- The fixed half of a hand-set slide that moves a welding torch 45 mm toward or away from the seam.
- Datum: the lead screw's axis at mid-length; x along it, z toward the saddle, y down.
- Saddle: 42 mm long. Its dovetail tongue is 24 mm wide at z 6 and widens at 60° to 38.4 mm; it ends at z -7.5. Wear must be adjustable.
- The screw's collar and bush take 8 mm inside one end.
- A plate closes each end, with M4 screws at y ±24, z -12.5 and 1.5 mm.
- A swivel post holds it from below with M4 screws at x ±13.5, z -12 and -1 mm.
- Load: 30 N downward, 105 mm along and 68 mm out from the saddle's middle.
- Spatter and dust; oiled by hand.
- 400 a year.

Travel sets the length: 42 + 45 + 8 = 95 mm, so the closed ends serve as the stops. The load is small. 30 N at 105 mm makes a couple of about 75 N over the saddle's length, so 6061 will do, milled from bar.

The section is 55 x 22 mm. The way is 13.55 mm deep and leaves an 8.45 mm floor. One side fits the tongue with 0.05 mm of play; the other is cut 3.3 mm wider for a 3 mm gib, which takes up wear. Three M4 screws press on the gib. I put them 5 mm below the open face, where the undercut wall still gives about 9 mm of thread; at the bottom of the way it is only 4.4 mm thick.

The ends are tapped M4, 8 mm deep. The post's threads are 7 mm deep, so that their drill stops short of the way. The back's long edges have a 1 mm chamfer.

The model, in CadQuery:

```python
"""Cross slide body."""

from math import radians, tan
import cadquery as cq

PITCH = {3: 0.5, 4: 0.7, 5: 0.8, 6: 1.0, 8: 1.25, 10: 1.5}
TAP_DRILL = {3: 2.5, 4: 3.3, 5: 4.2, 6: 5.0, 8: 6.8, 10: 8.5}
POST_SCREWS = [(x, y) for x in (-13.5, 13.5) for y in (1, 12)]
SLIDE_L, SLIDE_W, SLIDE_T, SLIDE_GAP = 95, 55, 22, 1
SLIDE_BACK = -3  # the cross slide's back, from the post
DOVETAIL = 60
TONGUE_NECK = 12
TONGUE_H = 13.5
WAY_PLAY = 0.05
GIB_T = 3
GIB_ROOM = 0.25
WAY_LAND = 0.45
GIB_SCREW_X, GIB_SCREW_DEPTH, GIB_SCREW_MOUTH = (-28.5, 0, 28.5), 5, 5.2
KNOB_PLATE = (58, 24, 11)
KNOB_PLATE_Z = SLIDE_T + SLIDE_GAP / 2 - KNOB_PLATE[1] / 2
PLATE_SCREWS = [(y, KNOB_PLATE_Z + z) for y in (-24, 24) for z in (-7, 7)]


def tapped(body, face, points, size, depth):
    """A blind thread, drilled three pitches deeper."""
    r, drill_r = size / 2, TAP_DRILL[size] / 2
    drill_depth = depth + 3 * PITCH[size]
    hole = (
        cq.Workplane("XZ")
        .polyline([
            (0, 0),
            (r, 0),
            (r, -depth),
            (drill_r, -depth),
            (drill_r, -drill_depth),
            (0, -drill_depth - drill_r / tan(radians(59))),
        ])
        .close()
        .revolve(360, (0, 0), (0, 1))
        .val()
    )
    return (
        body.faces(face)
        .workplane(origin=(0, 0, 0))
        .pushPoints(points)
        .cutEach(lambda loc: hole.moved(loc), True)
    )


def flank(depth):
    """Half the width of the saddle's tongue, so far under a slide's open face."""
    return TONGUE_NECK + depth / tan(radians(DOVETAIL))


WAY_DEPTH = TONGUE_H + WAY_PLAY
WAY_SIDES = (WAY_PLAY, WAY_PLAY + GIB_T + GIB_ROOM)  # beyond the tongue: the fixed side, the gib's side
GIB_HOLES = [(x, SLIDE_T - GIB_SCREW_DEPTH) for x in GIB_SCREW_X]


def slide_body():
    """Along x, with the knob at -x, its back on z = 0 and the gib at -y."""
    land = WAY_LAND * tan(radians(DOVETAIL))

    def side(s, more):
        return [
            (s * (flank(land) + more), SLIDE_T),
            (s * (flank(land) + more), SLIDE_T - land),
            (s * (flank(WAY_DEPTH) + more), SLIDE_T - WAY_DEPTH),
        ]

    way = (
        cq.Workplane("YZ")
        .polyline(side(1, WAY_SIDES[0]) + side(-1, WAY_SIDES[1])[::-1])
        .close()
        .extrude(SLIDE_L / 2, both=True)
    )
    body = (
        cq.Workplane("XY")
        .box(SLIDE_L, SLIDE_W, SLIDE_T, centered=(True, True, False))
        .edges("|X")
        .edges("<Z")
        .chamfer(1)
        .cut(way)
    )
    for end in ("<X", ">X"):
        body = tapped(body, end, PLATE_SCREWS, 4, 8)
    return (
        body.faces("<Y")
        .workplane(origin=(0, 0, 0))
        .pushPoints(GIB_HOLES)
        .cskHole(4, GIB_SCREW_MOUTH, 90, depth=SLIDE_W / 2)
    )


result = tapped(slide_body(), ">Y", [(x, y - SLIDE_BACK) for x, y in POST_SCREWS], 4, 7)
```
